A motor turns this shaft at up to 3,000 rpm to drive a ball nut 60 mm long through at least 120 mm, with the wipers at both nut ends staying on the thread. Balls of 2.778 mm run on a 15.3 mm circle about its axis with 16 mm right-hand lead, inside a nut bore of 15.8 mm, and 50 of them share 2 kN of thrust either way, or 14.8 kN at rest; a later nut of similar length must fit a second ball circuit beside the first. Each end enters a 10 mm bore 14 mm deep, one a bearing and the other a clamp hub that brings in 5.7 N m, and both take thrust on their faces; overall length is limited to 250 mm, chips and coolant mist are about, and 10,000 shafts are made a year.

Ball contact calls for a hard surface, so the shaft is C45, turned from bar, hardened, straightened, then ground on the journals and polished in the grooves.

Two grooves 8 mm apart share the 16 mm lead; the second is for the later circuit. Each is a gothic arch of 1.47 mm radius that carries thrust both ways, with rounded shoulders where it meets the 15 mm lands.

The groove root is about 12.5 mm across. The 10 mm journals lie below it, so the tool runs out freely at both ends. Each journal is 13 mm long, with a 1 x 0.2 mm relief for the grinding wheel. At that 9.6 mm neck, 5.7 N m gives 16T / πd³ = 33 MPa.

The thread is 200 mm long: 60 for the nut, 138 of stroke and 1 mm spare at each end. The whole shaft measures 226 mm.

The model, in build123d:

```python
"""Shaft."""

from math import asin, atan, atan2, cos, degrees, hypot, pi, radians, sin
from build123d import *

LEAD, STARTS = 16, 2
BALL_D = 2.778
PITCH_R = 7.65  # of the ball centres
ARCH_R, CONTACT = 0.53 * BALL_D, 45  # the balls bear at CONTACT degrees once the play is taken up
FLANK = 75  # degrees from the root: the arcs hold the whole contact patch at the static rating
AXIAL_PLAY = 0.04  # set on each screw by the choice of graded balls
PITCH = LEAD // STARTS
LEAD_ANGLE = atan(LEAD / (2 * pi * PITCH_R))
ARCH_BACK = (ARCH_R - BALL_D / 2) * cos(radians(CONTACT))  # an arc's centre from the ball's: radially, and to the side
ARCH_ASIDE = (ARCH_R - BALL_D / 2) * sin(radians(CONTACT)) - AXIAL_PLAY * cos(LEAD_ANGLE) / 4
ARCH_ANGLES = [degrees(asin(ARCH_ASIDE / ARCH_R)), *range(15, FLANK + 1, 10)]
SHAFT_D, THREAD_L, THREAD_CHAMFER = 15, 200, 0.5
JOURNAL_D, JOURNAL_L, JOURNAL_CHAMFER = 10, 13, 0.3  # plain h6 seats, for a clamp hub or a bearing rated for the full thrust; a 6000 fits, but takes only about 0.5 kN
GROOVE_W, SHOULDER_R = 3.9, 0.9  # over its rounded shoulders
SEAM_R, SEAM_DEPTH = 0.5, 0.2  # the seam along the middle of each land
CENTRE_D, CENTRE_PILOT, CENTRE_DEPTH = 3.35, 1.6, 3.4
RELIEF_W, RELIEF_DEPTH = 1, 0.2  # wheel run-out at each ground shoulder
SHAFT_L = THREAD_L + 2 * JOURNAL_L


def arch(side, angle):
    """A flank's point, angle degrees from the root, as (r, z) in a plane through the axis. side: -1 shaft, 1 nut."""
    out, across = PITCH_R + side * (ARCH_R * cos(radians(angle)) - ARCH_BACK), ARCH_R * sin(radians(angle)) - ARCH_ASIDE
    ahead = across * sin(LEAD_ANGLE)
    return hypot(out, ahead), across * cos(LEAD_ANGLE) + LEAD * atan2(ahead, out) / (2 * pi)


def shaft_groove():
    """The arch with rounded shoulders."""
    with BuildSketch(Plane.XZ) as section:
        with BuildLine():
            flank = Spline(*[arch(-1, angle) for angle in ARCH_ANGLES])
            shoulder = RadiusArc(flank @ 1, (SHAFT_D / 2 + 0.02, GROOVE_W / 2), -SHOULDER_R)
            Polyline(shoulder @ 1, (SHAFT_D / 2 + 0.5, GROOVE_W / 2), (SHAFT_D / 2 + 0.5, 0))
            mirror(about=Plane.XZ)
        make_face()
    return section.sketch.face()


def seam():
    with BuildSketch(Plane.XZ) as section, Locations((SHAFT_D / 2 - SEAM_DEPTH + SEAM_R, PITCH / 2)):
        Circle(SEAM_R)
    return section.sketch.face()


def coil(section, turns=1):
    """A section in the XZ plane, swept along the lead."""
    return Solid.sweep(section, Edge.make_helix(LEAD, turns * LEAD, PITCH_R), is_frenet=True)


end, shoulder, land, r = SHAFT_L / 2, THREAD_L / 2, SHAFT_D / 2, JOURNAL_D / 2
grooves = [coil(shaft_groove()), coil(seam())]  # traced on the lathe instead of rolled
with BuildPart() as shaft:
    with BuildSketch(Plane.XZ):
        Polygon((0, 0), (land, 0), (land, shoulder - THREAD_CHAMFER), (land - THREAD_CHAMFER, shoulder),
                (r - RELIEF_DEPTH, shoulder), (r - RELIEF_DEPTH, shoulder + RELIEF_W), (r, shoulder + RELIEF_W),
                (r, end - JOURNAL_CHAMFER), (r - JOURNAL_CHAMFER, end), (0, end), align=None)
        mirror(about=Plane.XZ)
    revolve(axis=Axis.Z)
    with Locations(Pos(0, 0, end), Rot(180, 0, 0) * Pos(0, 0, end)):
        CounterSinkHole(CENTRE_PILOT / 2, CENTRE_D / 2, CENTRE_DEPTH, 60)
    reach = THREAD_L // 2 // PITCH + 1
    for k in range(-reach - STARTS, reach):
        with Locations((0, 0, k * PITCH)):
            add(grooves, mode=Mode.SUBTRACT)

result = shaft.part
```
